- Upper shell of a pool robot, 30,000 a year. Datum: floor under its middle; x across, y travel, z up; mm.
- Tray: joint at z 62, x ±136 at the ends. Clear its axle plates, radius 20, at y ±135, z 64.
- Filter: press all round on its flange (230 x 366, top z 62), outside its 219 x 351 body.
- Two nozzles turn ±40° about y at z 125: bore 71.5, y ±139 to ±152, with a sprung nose below for 10° clicks.
- Sealed unit: neck 42.8 at y 11.5; three 3.5 screws on radius 39; bosses end at z 223.
- Collar round the switch knob, flush in the roof on those screws (30°, 150° and 270° from x): radius 35.7, ears of radius 6.7, z 226 to 233.5; its 2.6 key, at x -31.2, y 21, reaches 2 deeper.
- End panels: 3.5 screws from below at x ±45, y ±98, z 211, over 2 thick cover tabs.
- Side covers hook on at x ±113, y ±60 to ±73, above z 77.5.
- Lever: pivot x -80, y 11.5, z 178.5, bore 7.4; its 9.4 crank, 28 above, swings ±35°.
- Shackle: 4 pin at y -52.5, z 240; 140 N upward.
- Chlorinated water and sun; trapped air must escape.

The shell sits in the sun, so it is ASA, and at this volume it is injection moulded with 3 mm walls. It parts at z 62, and slides on four sides form the nozzle seats, the side vents and the lever's window.

Each nozzle turns on a 71.2 mm spigot. Nine V-notches, 1.5 deep, give the clicks; past them the spigot is relieved so that the nose slides on freely.

A 1.6 mm skirt presses on the filter's flange. It also shuts off a room behind each wheel, where air would stay, so each room has a 3 mm vent at z 114. Two more vents pierce the roof.

The lever's curved window is 14.5 wide, and its ends are the stops. Rails 2 mm thick and 5 high take the covers' hooks.

At the shackle's lug, 140 N / (2 x 3.6 x 4.1 mm) gives 4.7 MPa, which ASA carries easily.

The model, in CadQuery:

```python
"""Hood."""

import math
import cadquery as cq

DRAFT = 1  # usual draft, degrees
RIB_DRAFT = 0.6
WALL = 3  # hood, tray and sealed housing
AXLE_Y, AXLE_Z = 135, 64
SEAM = 62
TOP = 233.5
BARREL_R, FLARE_R, FLARE_X, END_X = 50, 55, 125, 136
HOOD_BARREL_Z = 66.5
SIDE_X, LEDGE_Z, FOOT_BLEND = 117, 77.5, 5
TOP_X, LEAN = 61.3, 16  # half width of the tower's top; its sides lean in
TOP_FRONT, TOP_REAR = 58, 53
TOWER_END = [(143, 125), (133, 125), (116, 182), (72, 196)]  # (y, z) under the end panel
PLATE_R = 20
JET_Z, SEAT_Y, SCOOP_R, SCOOP_BLEND = 125, 138, 40, 3
SPIGOT_R, SPIGOT_BORE, SPIGOT_END = 35.6, 31, 152
NOTCH_DEPTH, NOTCH_FLANK, NOTCH_END = 1.5, 40, 142.5  # a notch in the spigot for each 10 degree click
VENT_X, VENT_Y, VENT_D = 52, -4, 3
COVER_VENT_Z = 227.5  # lets the air out from under the side covers
END_VENT_Z = 114  # lets the air out of the room behind each wheel
LUG_Y, LUG_Z, LUG_R, LUG_T = -52.5, 240, 5.8, 4.4
WELL_X, WELL_Y, WELL_Z = 45, 98, 211  # screw wells under the panels
TAB_T = 2
RAIL_X = 113
RAIL_T = 2
RAIL_TOP = 82.5
COVER_HOOK_YS = (63, 70)
TICK_STEP = 10
RING_Y = 179
RING_R = 38.6
NOZZLE_TURN = 40
KNOB_Y = 11.5
COLLAR_R, COLLAR_EAR_R, COLLAR_SCREW_R, COLLAR_FLOOR = 35.7, 6.7, 39, 226
KNOB_LUG_OFF = 253
COLLAR_KEY_R, COLLAR_KEY_D = 32.6, 2.6
LEVER_Y, LEVER_Z, LEVER_X = 11.5, 178.5, 80  # LEVER_X: the hub's inner face
LEVER_ARM = 28
LEVER_SWING = 35
CRANK_D = 9.4
SLOT_W = 14.5
PIVOT_D = 7
PIVOT_L = 13
FILTER_BODY_W, FILTER_BODY_L, SKIRT_T = 219.2, 351, 1.6
NECK_R = 21.4
CLEAR = 3.9
SMALL_PILOT = 2.5
ENDS = [cq.Location((0, 0, 0), (0, 0, 1), a) for a in (0, 180)]
ALONG_X = cq.Location(cq.Plane((0, 0, 0), (0, 1, 0), (1, 0, 0)))
JET = cq.Location(cq.Plane((0, 0, JET_Z), (-1, 0, 0), (0, 1, 0)))  # z along the jet, y up
LEVER = cq.Location(cq.Plane((-LEVER_X, LEVER_Y, LEVER_Z), (0, -1, 0), (-1, 0, 0)))  # z outward, y up
KNOB = cq.Location((0, KNOB_Y, 0))
WELLS = [cq.Location((x, y, 0)) for x in (-WELL_X, WELL_X) for y in (-WELL_Y, WELL_Y)]


def tan(angle):
    return math.tan(math.radians(angle))


def polar(r, angle):
    return r * math.cos(math.radians(angle)), r * math.sin(math.radians(angle))


def wall_x(z):
    """Half width of the tower at height z."""
    return TOP_X + (TOP - z) * tan(LEAN)


COLLAR_SCREWS = [cq.Location((*polar(COLLAR_SCREW_R, a), 0)) for a in (30, 150, 270)]
COLLAR_KEY = cq.Location((*polar(COLLAR_KEY_R, KNOB_LUG_OFF - 90), 0))


def placed(body, *places):
    """A copy of the body at each place."""
    return body.newObject([s.moved(place) for place in places for s in body.vals()])


def half_space(origin, normal):
    """A large block on the upper side of a plane."""
    return cq.Workplane(cq.Plane(origin, (1, 0, 0), normal)).rect(600, 600).extrude(300)


def turned(*points, arc=360):
    """An outline of (radius, z), turned about Z."""
    return cq.Workplane("XZ").polyline(points).close().revolve(arc, (0, 0, 0), (0, 1, 0))


def post(d, z0, z1, draft=DRAFT, arc=360):
    """A round post, d across at z0, that narrows toward z1."""
    return turned((0, z0), (d / 2, z0), (d / 2 - abs(z1 - z0) * tan(draft), z1), (0, z1), arc=arc)


def block(w, l, z0, z1, draft=DRAFT, r=0):
    """A block, w by l at z0, that narrows toward z1 (or widens, with a negative draft)."""
    if draft < 0:
        grow = abs(z1 - z0) * tan(-draft)
        return block(w + 2 * grow, l + 2 * grow, z1, z0, -draft, r and r + grow)
    outline = cq.Sketch().rect(w, l)
    if r:
        outline = outline.vertices().fillet(r)
    body = cq.Workplane("XY").placeSketch(outline).extrude(abs(z1 - z0), taper=draft)
    if z1 < z0:
        body = body.rotate((0, 0, 0), (1, 0, 0), 180)
    return body.translate((0, 0, z0))


def prism(plane, points, start, end):
    """An outline on a plane, drawn out along its normal."""
    return cq.Workplane(plane).workplane(offset=start).polyline(points).close().extrude(end - start)


def inset(points, t):
    """An anticlockwise outline with every side moved inward by t."""
    corners = []
    for a, b, c in zip(points[-1:] + points[:-1], points, points[1:] + points[:1]):
        n, m = (cq.Vector(p[1] - q[1], q[0] - p[0], 0).normalized() for p, q in ((a, b), (b, c)))
        corner = cq.Vector(b[0], b[1], 0) + (n + m) * (t / (1 + n.dot(m)))
        corners.append((corner.x, corner.y))
    return corners


def mirrored(half):
    """A symmetric outline from its right half, given from the bottom up."""
    return [*half, *((-p[0], *p[1:]) for p in reversed(half) if p[0])]


def arch(x, y, z, r, foot, lean=2):
    """Across X: a half circle about (y, z) on legs that spread down to foot."""
    dy, dz = polar(r, lean)
    spread = dy + (z + dz - foot) * tan(lean)
    return (
        cq.Workplane("YZ", origin=(x, 0, 0))
        .moveTo(y + spread, foot)
        .lineTo(y + dy, z + dz)
        .threePointArc((y, z + r), (y - dy, z + dz))
        .lineTo(y - spread, foot)
        .close()
    )


def barrel_outline(t, past):
    """(radius, x) along a half-round end, which flares toward the wheels."""
    flare = FLARE_X + t * 0.26
    rim = BARREL_R - t + (past - flare) * (FLARE_R - BARREL_R) / (END_X - FLARE_X)
    return [(rim, -past), (BARREL_R - t, -flare), (BARREL_R - t, flare), (rim, past)]


def collar_body(grow, z0, z1):
    """The three-eared shape of the collar, narrowing from z0 to z1."""
    ear = post(2 * (COLLAR_EAR_R + grow), z0, z1)
    return post(2 * (COLLAR_R + grow), z0, z1).union(placed(ear, *COLLAR_SCREWS))


def scoop(t):
    """The hollow in the half-round end in which the nozzle lies; its back wall has draft."""
    body = placed(post(2 * (SCOOP_R + t), SEAT_Y - 10, 200, -RIB_DRAFT), JET)
    return body.intersect(half_space((0, SEAT_Y - t, JET_Z), (0, 1, tan(RIB_DRAFT))))


def is_foot_edge(e):
    """Where the tower stands on the half-round ends."""
    mid = e.positionAt(0.5)
    return (
        abs(mid.y) > AXLE_Y - 30
        and abs(mid.x) < FLARE_X - 15
        and 100 < mid.z < HOOD_BARREL_Z + BARREL_R + 0.1
        and e.BoundingBox().zmax < JET_Z - 1
    )


def is_scoop_edge(e):
    """The scoop's rim on the half-round ends."""
    mid = e.positionAt(0.5)
    return abs(mid.x) < 1 and abs(mid.y) > RING_Y and mid.z > HOOD_BARREL_Z + 10


def hood_form(t):
    """The hood as a solid, t inside its skin."""
    foot = SEAM - t
    rings = [arch(x, AXLE_Y, HOOD_BARREL_Z, r, foot).val() for r, x in barrel_outline(t, END_X - t)]
    for k, side in ((0, -1), (-1, 1)):  # the end walls have draft
        x = side * (END_X - t)
        rings[k] = rings[k].rotate(cq.Vector(x, 0, foot), cq.Vector(x, 1, foot), -side * RIB_DRAFT)
    barrel = cq.Workplane(obj=cq.Solid.makeLoft(rings, True))

    end = [(TOWER_END[0][0] + 1.5, 50), *TOWER_END]
    side_view = [*end, (TOP_REAR, TOP), (-TOP_FRONT, TOP), *((-y, z) for y, z in reversed(end))]
    end_view = mirrored([(SIDE_X + 0.5, 40), (SIDE_X - 0.15, LEDGE_Z), (wall_x(LEDGE_Z), LEDGE_Z), (wall_x(TOP + 9), TOP + 9)])
    form = (
        prism("YZ", inset(side_view, t), -END_X, END_X)
        .edges("|X")
        .edges(">Z")
        .fillet(4 - t)
        .intersect(prism("XZ", inset(end_view, t), -200, 200))
        .intersect(half_space((0, 0, foot), (0, 0, 1)))
    )

    for end in ENDS:
        form = form.union(placed(barrel, end))
    if not t:  # the tower's foot blends into the half-round ends
        form = form.edges().filter(is_foot_edge).fillet(FOOT_BLEND)
    ring = arch(100, 0, JET_Z, RING_R - t, 95).extrude(SEAT_Y + 1 - t - 100).rotate((0, 0, 0), (0, 0, 1), 90)
    for end in ENDS:
        form = form.union(placed(ring, end)).cut(placed(scoop(t), end))
    if not t:
        form = form.edges().filter(is_scoop_edge).fillet(SCOOP_BLEND)
    form = form.union(placed(post(14.6 - 1.8 * t, WELL_Z - TAB_T - t, 176, -DRAFT), *WELLS))
    return form.cut(placed(collar_body(1 + t, TOP + 1, COLLAR_FLOOR - t), KNOB))


def cover_vent():
    vent = post(VENT_D, wall_x(COVER_VENT_Z) + 1, wall_x(COVER_VENT_Z) - 4.5, 0)
    return placed(vent, cq.Location((0, 0, COVER_VENT_Z)) * ALONG_X)


def end_vents():
    """Of one side: through the end walls, at the top of the rooms that the filter's skirt shuts off."""
    vent = post(VENT_D, END_X + 3, END_X - WALL - 1, 0)
    return placed(vent, *[cq.Location((0, y, END_VENT_Z)) * ALONG_X for y in (-AXLE_Y, AXLE_Y)])


def lever_slot():
    """The curved window for the lever's crank; its ends are the lever's stops."""
    reach = LEVER_SWING - math.degrees((SLOT_W - CRANK_D - 0.25) / 2 / LEVER_ARM)
    depth = 18
    wide, narrow = SLOT_W / 2, SLOT_W / 2 - depth * tan(RIB_DRAFT)
    slot = turned(
        (LEVER_ARM - wide, 0),
        (LEVER_ARM + wide, 0),
        (LEVER_ARM + narrow, depth),
        (LEVER_ARM - narrow, depth),
        arc=2 * reach,
    ).rotate((0, 0, 0), (0, 0, 1), 90 - reach)
    half_round = post(SLOT_W, 0, depth, RIB_DRAFT, arc=180)
    for angle, turn in ((90 + reach, 0), (90 - reach, 180)):
        slot = slot.union(
            half_round.rotate((0, 0, 0), (0, 0, 1), turn)
            .translate((LEVER_ARM, 0, 0))
            .rotate((0, 0, 0), (0, 0, 1), angle)
        )
    return placed(slot.rotate((0, 0, 0), (0, 1, 0), 180).translate((0, 0, -3)), LEVER)


def plate_notch():
    return arch(END_X - 5, AXLE_Y, AXLE_Z, PLATE_R + 0.7, SEAM - 4, 4).extrude(6)


def detent_notches():
    """V-notches under the spigot, one for each click; beyond them it is relieved, so that the nozzle slides on."""
    floor, high = SPIGOT_R - NOTCH_DEPTH, NOTCH_DEPTH + 0.3
    half = high / tan(NOTCH_FLANK)
    notch = (
        prism("XY", [(0, 0), (high, -half), (high, half)], 0, NOTCH_END - SEAT_Y)
        .rotate((0, 0, 0), (0, 1, 0), -RIB_DRAFT)
        .translate((floor, 0, SEAT_Y + 0.6))
    )
    notches = turned(
        (floor - 0.1, NOTCH_END),
        (SPIGOT_R + 1, NOTCH_END),
        (SPIGOT_R + 1, SPIGOT_END + 1),
        (floor - 0.25, SPIGOT_END + 1),
        arc=2 * NOZZLE_TURN + 10,
    ).rotate((0, 0, 0), (0, 0, 1), 265 - NOZZLE_TURN)
    for angle in range(270 - NOZZLE_TURN, 270 + NOZZLE_TURN + 1, TICK_STEP):
        notches = notches.union(notch.rotate((0, 0, 0), (0, 0, 1), angle))
    return notches


def filter_skirt():
    """It presses on the filter's flange all round, and parts the clean water from the rooms behind the wheels."""
    w, l = FILTER_BODY_W + 1.2, FILTER_BODY_L + 1.2
    outside = block(w + 2 * SKIRT_T, l + 2 * SKIRT_T, SEAM, 120, -0.5, 6.6 + SKIRT_T)
    return outside.cut(block(w, l, SEAM, 120, 0.5, 6.6))


def make_hood():
    mid_wall = hood_form(WALL / 2)
    hood = hood_form(0).cut(hood_form(WALL)).union(filter_skirt().intersect(mid_wall))

    # the nozzle turns on this spigot
    spigot = turned(
        (0, SEAT_Y - 1),
        (SPIGOT_R + 0.1, SEAT_Y - 1),
        (SPIGOT_R - 0.05, SPIGOT_END - 0.6),
        (SPIGOT_R - 0.6, SPIGOT_END),
        (0, SPIGOT_END),
    ).cut(detent_notches())
    bore = post(2 * SPIGOT_BORE + 0.4, SPIGOT_END, SEAT_Y - 4.5, RIB_DRAFT)
    near, far = COVER_HOOK_YS
    rail = block(RAIL_T, far - near + 5, RAIL_TOP, LEDGE_Z - 1, -DRAFT)
    for end in ENDS:
        hood = hood.cut(placed(plate_notch(), *[end * cq.Location((0, y - AXLE_Y, 0)) for y in (-AXLE_Y, AXLE_Y)]))
        hood = hood.union(placed(spigot, end * JET)).cut(placed(bore, end * JET))
        hood = hood.cut(placed(cover_vent(), end)).cut(placed(end_vents(), end))
        # rails for the side cover's hooks
        hood = hood.union(placed(rail, *[end * cq.Location((RAIL_X, side * (near + far) / 2, 0)) for side in (-1, 1)]))
    hood = hood.cut(placed(post(CLEAR, WELL_Z - TAB_T - 4, WELL_Z, 0), *WELLS))

    # top: the neck of the sealed unit, the collar's screws and key, two air vents, the lug for the shackle
    hood = (
        hood.cut(placed(post(2 * NECK_R + 3.2, COLLAR_FLOOR - 4, COLLAR_FLOOR + 1, 0), KNOB))
        .cut(placed(post(COLLAR_KEY_D + 0.6, COLLAR_FLOOR - 4, COLLAR_FLOOR + 1, 0), KNOB * COLLAR_KEY))
        .cut(placed(post(CLEAR, COLLAR_FLOOR - 4, COLLAR_FLOOR + 1, 0), *[KNOB * screw for screw in COLLAR_SCREWS]))
        .cut(placed(post(VENT_D, TOP - 4, TOP + 1, 0), *[cq.Location((x, VENT_Y, 0)) for x in (-VENT_X, VENT_X)]))
    )
    lug = (
        arch(-3, LUG_Y, LUG_Z, LUG_R, TOP - 2.5)
        .extrude(6)
        .intersect(block(LUG_T, 20, TOP - 3, TOP + 15).translate((0, LUG_Y, 0)))
        .cut(placed(post(4.4, -4, 4, 0), cq.Location((0, LUG_Y, LUG_Z)) * ALONG_X))
    )
    hood = hood.union(lug)

    # the lever's post and window
    pivot = turned(
        (0, -4.6),
        (5.6, -4.6),
        (5.5, -0.2),
        (PIVOT_D / 2 + 0.1, -0.2),
        (PIVOT_D / 2 - 0.03, PIVOT_L - 0.4),
        (PIVOT_D / 2 - 0.4, PIVOT_L),
        (0, PIVOT_L),
    )
    return (
        hood.union(placed(pivot, LEVER).cut(mid_wall))
        .cut(placed(post(SMALL_PILOT, PIVOT_L, -1, RIB_DRAFT), LEVER))
        .cut(lever_slot())
    )


result = make_hood()
```
